- A lamp in each arm end of a toy quadcopter shines out through this part; 400,000 a year.
- Datum: the vertical axis of the round arm end, and the seam between the two shells.
- It must lie flush in the arm end, a dome of 16.6 mm radius at the seam that leans in to about 14.5 mm at 6.4 mm height.
- The upper shell comes down over it with a notch 13.6 mm wide at its top, 6.6 mm above the seam; the notch's sides flare 3 degrees towards the seam.
- Below the seam, the lower shell's wall has its inner face at 15.6 mm radius. Two stops stand behind it, 12.9 mm out along the arm; their corners are 14.1 mm from the axis.
- Everything within 12 mm of the axis belongs to the lamp board.
- It is dropped in by hand before the shells close, and must survive crashes.

Two shells close round this piece anyway, so they can hold it without glue or screws. Its sides flare 3 degrees like the notch, with about 0.1 mm of play, and the upper shell slides down over it and keeps it from rising. A tongue reaches 1.4 mm below the seam, between the lower shell's wall and the stops, so the window can't fall out. The tongue alone doesn't keep the top from being pushed in: with a good 0.2 mm of play over its 1.4 mm, the 6.4 mm high window would tip in by over 1 mm at its top edge, into the lamp's room. So the lower shell's designer is asked to carry the two stops up to 4 mm above the seam, 0.1 mm behind the window's inner face, and the lamp board's slots in them just as far; the top edge then gives by only about 0.2 mm. As yet the stops end at the seam, and the top can still be pushed in; they must be raised before the lower shell is made. The inner face leans in towards the top, so the window still drops straight down over the stops.

That tongue sets the thickness. From the 16.6 mm skin, the wall takes 1 mm and the play 0.15 mm; 1.25 mm of tongue then gives 2.4 mm in all. The inner face is cut back to 12 mm radius where the lamp needs it.

The material is tinted polycarbonate, which passes the light and takes knocks. It is injection moulded, parted and gated at the foot, where the shells hide the mark.

CAD program (FreeCAD, mm):

```python
"""Arm window."""

import math
import FreeCAD as App
import Part
from FreeCAD import Vector

WALL = 1
RIB_DRAFT = 0.5
POD_R = 16.6
POD_TOP, POD_FULLNESS = 14.2, 0.52
COLLAR_TOP = 14.5
WINDOW_W, WINDOW_TOP = 13.6, 6.6
WINDOW_THICK, WINDOW_TONGUE = 2.4, 1.4
LAMP_AT = 10


def lean(height, angle):
    return abs(height) * math.tan(math.radians(angle))


def post(d, root, tip, draft=RIB_DRAFT):
    """A round boss or core pin, d across at its tip and thicker towards its root."""
    return Part.makeCone(d / 2 + lean(tip - root, draft), d / 2, abs(tip - root), Vector(0, 0, root), Vector(0, 0, tip - root))


def rib(x0, x1, y0, y1, root, tip, draft=RIB_DRAFT):
    """A rib or pocket, x0 to x1 by y0 to y1 at its tip and thicker towards its root."""
    ends = []
    for z, g in ((root, lean(tip - root, draft)), (tip, 0)):
        corners = [Vector(x0 - g, y0 - g, z), Vector(x1 + g, y0 - g, z), Vector(x1 + g, y1 + g, z), Vector(x0 - g, y1 + g, z)]
        ends.append(Part.makePolygon(corners + corners[:1]))
    return Part.makeLoft(ends, True, True)


def pod_dome(inset):
    """The pod above the seam, inset from the skin."""
    r, top = POD_R - inset, POD_TOP - inset
    shoulder = top * POD_FULLNESS
    rim, spine = Vector(r, 0, 0), Vector(0, 0, top)
    curve = Part.BezierCurve()
    curve.setPoles([rim, Vector(r - lean(shoulder, 1.5), 0, shoulder), Vector(r * POD_FULLNESS, 0, top), spine])
    profile = Part.Wire([
        curve.toShape(),
        Part.LineSegment(spine, Vector(0, 0, 0)).toShape(),
        Part.LineSegment(Vector(0, 0, 0), rim).toShape(),
    ])
    return Part.Face(profile).revolve(Vector(0, 0, 0), Vector(0, 0, 1), 360)


def window_frame():
    return rib(11.6, 20, 0.1 - WINDOW_W / 2, WINDOW_W / 2 - 0.1, -2, WINDOW_TOP - 0.2, 3)


def window_room():
    """Behind the window: room for the lamp board."""
    return pod_dome(WINDOW_THICK).fuse(post(2 * (LAMP_AT + 2), -1, COLLAR_TOP))


def make_arm_window():
    """Sits in the notch of the upper shell; its tongue stands behind the lower shell's wall."""
    base = Vector(0, 0, -WINDOW_TONGUE)
    tongue = Part.makeCylinder(POD_R - WALL - 0.15, WINDOW_TONGUE, base)
    tongue = tongue.cut(Part.makeCylinder(POD_R - WINDOW_THICK, WINDOW_TONGUE, base))
    window = pod_dome(0).cut(window_room()).fuse(tongue)
    # half a turn keeps the seams of the round faces out of the window
    window = window.rotated(Vector(0, 0, 0), Vector(0, 0, 1), 180)
    return window.common(window_frame())


result = make_arm_window()
Part.show(result)
```
